Needed: 40 pulleys a year that turn a robot's upper-arm roll shaft. Positions are along the shaft, in mm from the shoulder centre.

- Shaft: 17 mm diameter, with a flange of 31 mm diameter whose face is at 41. The flange can be threaded.
- Bearing: its face is at 24, and only the inner ring, up to 19.9 mm across, may be touched.
- Motor: 2.2 N m rated, 2.9 at peak, with a 16-tooth 3GT pinion for a 15 mm belt. Its axis is 41.9 mm away and slides 0.8 mm either way.
- The joint asks 4.4 N m; count 4% lost in the belt.
- A cover leaves 21 mm radius over the belt's back, which stands 1.3 mm above the pulley's rim.
- The joint turns 165 degrees each way. A fixed 2.5 mm pin, 15.2 mm from the axis, reaches from the bearing's side to 27 and must end the travel.
- Dry and dusty, under the cover.

The cover sets the size. Forty teeth put the belt's back at 20.0 mm radius, 1 mm under it, and give 2.2 x 40/16 x 0.96 = 5.3 N m against 4.4. A 171 mm stock belt fits the given centres.

The pulley is turned from 7075, and its teeth and stop groove are milled. It has no flanges; those on the motor's pinion guide the belt. A boss 1 mm high and 19 mm across bears on the bearing's inner ring alone.

Three M3 screws on a 25 mm circle pull it against the shaft's flange. With 1.8 kN each and a friction of 0.15 they hold 3 x 1,800 x 0.15 x 12.5 mm = 10 N m, above the 7 N m peak. Their heads are sunk 9 mm from the bearing's side.

The same side has the stop groove, 2.8 mm wide and 2.2 mm deep. It lets the joint pass its range by about 2 degrees before the pin meets an end. About 0.9 mm of metal remains between this groove and the roots of the belt teeth.

The part in CadQuery (millimetres):

```python
"""Roll pulley."""

import math
import cadquery as cq

RANGE = dict(pitch=(-120, 120), swing=(36, 126), roll=(-165, 165), elbow=(0, 150), tube=(-90, 270), wrist=(-90, 90), yaw=(-90, 90), grip=(0, 45))
CLEAR = {1.6: 1.8, 2: 2.4, 2.5: 2.9, 3: 3.4, 4: 4.5, 5: 5.5, 6: 6.6}
CAP_HEAD = {1.6: 3, 2: 3.8, 2.5: 4.5, 3: 5.5, 4: 7, 5: 8.5}
BEARINGS = {"6804": (20, 32, 7), "6803": (17, 26, 5), "6802": (15, 24, 5), "6801": (12, 21, 5), "6703": (17, 23, 4), "688": (8, 16, 4), "MR106": (6, 10, 3), "MR115": (5, 11, 4), "683": (3, 7, 3)}
GT_3M = (3, 0.38, 1.3, 2, 1.2)
ROLL_TEETH = 40
OVERRUN = 1.5
CORE_X = (-20, 24)
ROLL_PULLEY_X, ROLL_SCREW_X = (25, 41), 34
ROLL_STOP_R = 15.2
ROLL_STOP_GROOVE = (2.8, 2.2)


def pulley_rim(belt, teeth):
    return teeth * belt[0] / (2 * math.pi) - belt[1]


def polar(radius, angle, centre=(0, 0)):
    return centre[0] + radius * math.cos(math.radians(angle)), centre[1] + radius * math.sin(math.radians(angle))


def arc_slot(plane, radius, width, start, end):
    """A slot with round ends along a circle, between two angles."""
    r, middle = width / 2, (start + end) / 2
    return (
        plane.moveTo(*polar(radius + r, start))
        .threePointArc(polar(radius + r, middle), polar(radius + r, end))
        .threePointArc(polar(r, end + 90, polar(radius, end)), polar(radius - r, end))
        .threePointArc(polar(radius - r, middle), polar(radius - r, start))
        .threePointArc(polar(r, start + 270, polar(radius, start)), polar(radius + r, start))
        .close()
    )


(start, end), rim = ROLL_PULLEY_X, pulley_rim(GT_3M, ROLL_TEETH)
bore = BEARINGS["6803"][0] / 2 + 0.02
inner_face = cq.Workplane("YZ", origin=(start, 0, 0))

pulley = (
    cq.Workplane("XY")
    .polyline([(CORE_X[1], bore), (CORE_X[1], 9.5), (start, 9.5), (start, rim), (end, rim), (end, bore + 0.5), (end - 0.5, bore)])
    .close()
    .revolve(360, (0, 0, 0), (1, 0, 0))
)

# belt grooves
width, depth = GT_3M[3:]
groove_bottom, groove_top = rim - depth + width / 2, rim + 0.5
belt_grooves = (
    inner_face.polarArray((groove_bottom + groove_top) / 2, 0, 360, ROLL_TEETH)
    .slot2D(groove_top - groove_bottom + width, width)
    .extrude(end - start)
)
pulley = pulley.cut(belt_grooves)

# screws, with their heads sunk from the inner face
pulley = (
    pulley.copyWorkplane(cq.Workplane("ZY", origin=(start, 0, 0)))
    .polarArray(12.5, 90, 360, 3)
    .cboreHole(CLEAR[3], CAP_HEAD[3] + 0.4, ROLL_SCREW_X - start)
)

# The groove in which a stop pin runs; it stands at 270 when its joint is at 0.
low, high = 270 + RANGE["roll"][0] - OVERRUN, 270 + RANGE["roll"][1] + OVERRUN
roll_stop_groove = arc_slot(inner_face, ROLL_STOP_R, ROLL_STOP_GROOVE[0], low, high).extrude(ROLL_STOP_GROOVE[1])
pulley = pulley.cut(roll_stop_groove)

result = pulley
```
